A magnetic lens that narrows the beam of an electron microscope needs a winding that gives 1,500 ampere-turns, from a current source limited to 1.5 A and 20 V. It sits in air in a ring-shaped room of the steel lens body: measured from the room's floor, the ceiling is at 26 mm, the core inside is 32 mm in diameter and the outer wall 116 mm. The lens runs all day and drifts if it warms unevenly, so heat has to pass into the steel floor. The microscope's column is baked out at 150 °C with the winding in place; 200 windings are needed a year.

At 1.5 A, 1,500 ampere-turns means 1,000 turns. I fill most of the room with the winding, because thicker wire means less heat.

The body is a plain ring: 32.2 mm bore, 114 mm outside, 25 mm high. It slips over the core with 0.1 mm all round, and leaves 1 mm at the wall and 1 mm under the ceiling.

Its section is 40.9 × 25 = 1,022 mm², about 1 mm² a turn, which takes 0.8 mm enamelled wire. The mean turn is 230 mm, so 230 m of wire has 0.0172 × 230 / 0.503 = 7.9 ohms. That asks 11.8 V, within the source's limit, and gives 1.5² × 7.9 = 18 W.

The wire is wound on a split mandrel and impregnated. The resin lets the ring stand without a bobbin, which would take copper's room, and its flat end can be bonded to the steel floor to lead the heat away. The bake at 150 °C would soften a common epoxy, so the enamel, the resin and the bond must all be of grades rated for 180 °C.

CAD program (build123d, mm):

```python
"""Condenser coil."""

from build123d import *

HERE = Location()
ADD = Mode.ADD
CUT = Mode.SUBTRACT


def several(one):
    return list(one) if isinstance(one, (list, tuple)) else [one]


LENS_ROOM_D = 116
CORE_D = 32
CONDENSER_COIL_H = 25


def rod(d, z0, z1, at=HERE, mode=ADD):
    with Locations(*[p * Pos(0, 0, (z0 + z1) / 2) for p in several(at)]):
        Cylinder(d / 2, abs(z1 - z0), mode=mode)


def bore(d, z0, z1, at=HERE):
    rod(d, z0, z1, at, CUT)


d = LENS_ROOM_D - 2
inside = CORE_D + 0.2
length = CONDENSER_COIL_H

with BuildPart() as piece:
    rod(d, 0, length)
    bore(inside, 0, length)

result = piece.part
```
